A drawer that holds the ink pad face down in a hand stamp, and that the user changes without touching ink. Datum: top of the ledges it slides on, at the stamp's centre; front is -y.

- Pad: 59 x 24 x 5.5 mm foam, its back glued to the tray, its face 0.1 mm above the datum.
- Ledges: from 29.6 mm outwards at each end. Upright faces guide at 31.2 mm.
- Ceiling: 7.7 mm up. From it hang a rib, 4 mm wide and 0.9 mm deep, from y -9 to 9, which must stop the tray on its way in, and two sprung pips of 2.5 mm radius, 0.6 mm deep, at x ±25.
- The tray goes in and out at the front. A finger pushes it out from behind; the frame's back is at y 16.
- Forces: a finger's push, and the light press of the text on the pad.
- Water-based ink, indoors.
- 200,000 a year.

The pad sets the size: a well of 59.2 x 24.2 mm and 5.6 mm deep, with walls of 1.4 mm, gives a tray 62 mm long. It runs with 0.2 mm of play at each end and under the ceiling. ABS stands the ink, and everything opens along one pull, so the mould needs no slides.

- The front has upright reeds, at a pitch of 5.1 mm and 0.7 mm high, for grip. They run along the pull.
- At the back a 16 mm wide boss reaches to y 15.8, almost flush with the frame, where a finger finds it.
- A groove in the top, open to the back, ends at y -9 against the hanging rib. That stops the tray in the right place.
- Two round dimples take the pips, which drop in about 0.4 mm. The click is light, so that a finger can overcome it.

The model, in CadQuery:

```python
"""Pad tray."""

import math

import cadquery as cq

SIDES = (-1, 1)
PLAY = 0.2  # running clearance between mouldings
DRAFT = 0.6
WALL = 1.6
RIB = 1.1
ROOT_R = 0.5
TRAY_Z, TRAY_L, TRAY_W, TRAY_H, TRAY_R = 34, 62, 27, 7.5, 1.5
REEDS, REED_PITCH, REED_R, REED_H = 13, 5.1, 5, 0.7
PAD_Z, PAD_L, PAD_W, PAD_T, PAD_R = 34.1, 59, 24, 5.5, 1
KEY_L, KEY_W, KEY_H = 18, 4, 0.9  # rib under the deck on which the tray's groove stops
PIP_X, PIP_R, PIP_H = 25, 2.5, 0.6  # two detents of the tray
PUSH_L, PUSH_Y = 16, 15.8  # push boss, flush with the frame's back
DECK_Z = TRAY_Z + TRAY_H + PLAY
SEAM = 0.1

reed_y = REED_R - REED_H - TRAY_W / 2
reed_xs = [(i - (REEDS - 1) / 2) * REED_PITCH for i in range(REEDS)]
well_h = PAD_Z + PAD_T - TRAY_Z


def reed_point(reed_x, x):
    """Point at x on the front of the reed centred on reed_x."""
    return (x, reed_y - math.sqrt(REED_R**2 - (x - reed_x) ** 2))


# Reeded front, then the plain sides and the back with its push boss
outline = cq.Workplane("XY").moveTo(*reed_point(reed_xs[0], -TRAY_L / 2))
for x in reed_xs:
    end_x = min(x + REED_PITCH / 2, TRAY_L / 2)
    outline = outline.threePointArc((x, reed_y - REED_R), reed_point(x, end_x))

tray = (
    outline.lineTo(TRAY_L / 2, TRAY_W / 2 - TRAY_R)
    .tangentArcPoint((-TRAY_R, TRAY_R))
    .lineTo(PUSH_L / 2, TRAY_W / 2)
    .lineTo(PUSH_L / 2, PUSH_Y - TRAY_R)
    .tangentArcPoint((-TRAY_R, TRAY_R))
    .lineTo(-PUSH_L / 2 + TRAY_R, PUSH_Y)
    .tangentArcPoint((-TRAY_R, -TRAY_R))
    .lineTo(-PUSH_L / 2, TRAY_W / 2)
    .lineTo(-TRAY_L / 2 + TRAY_R, TRAY_W / 2)
    .tangentArcPoint((-TRAY_R, -TRAY_R))
    .close()
    .extrude(TRAY_H, taper=DRAFT)
)

# Wells for the pad and in the push boss
pad_well = (
    cq.Workplane("XY")
    .placeSketch(cq.Sketch().rect(PAD_L + PLAY, PAD_W + PLAY).vertices().fillet(PAD_R))
    .extrude(well_h, taper=DRAFT)
    .faces(">Z")
    .edges()
    .fillet(ROOT_R)
)
push_well = (
    cq.Workplane("XY", origin=(0, (PAD_W / 2 + PUSH_Y) / 2, 0))
    .rect(PUSH_L - 2 * WALL, PUSH_Y - PAD_W / 2 - 2 * RIB)
    .extrude(well_h, taper=DRAFT)
)
tray = tray.cut(pad_well).cut(push_well)

# A groove that stops on the deck's rib, and dimples for its pips
groove = cq.Workplane("XY", origin=(0, -KEY_L / 2, TRAY_H - KEY_H)).box(
    KEY_W + 1, TRAY_W, KEY_H, centered=(True, False, False)
)
dimples = (
    cq.Workplane("XY", origin=(0, 0, DECK_Z - TRAY_Z - PIP_H + PIP_R))
    .pushPoints([(s * PIP_X, 0) for s in SIDES])
    .sphere(PIP_R + SEAM, direct=(0, 1, 0))
)
result = tray.cut(groove).cut(dimples)
```
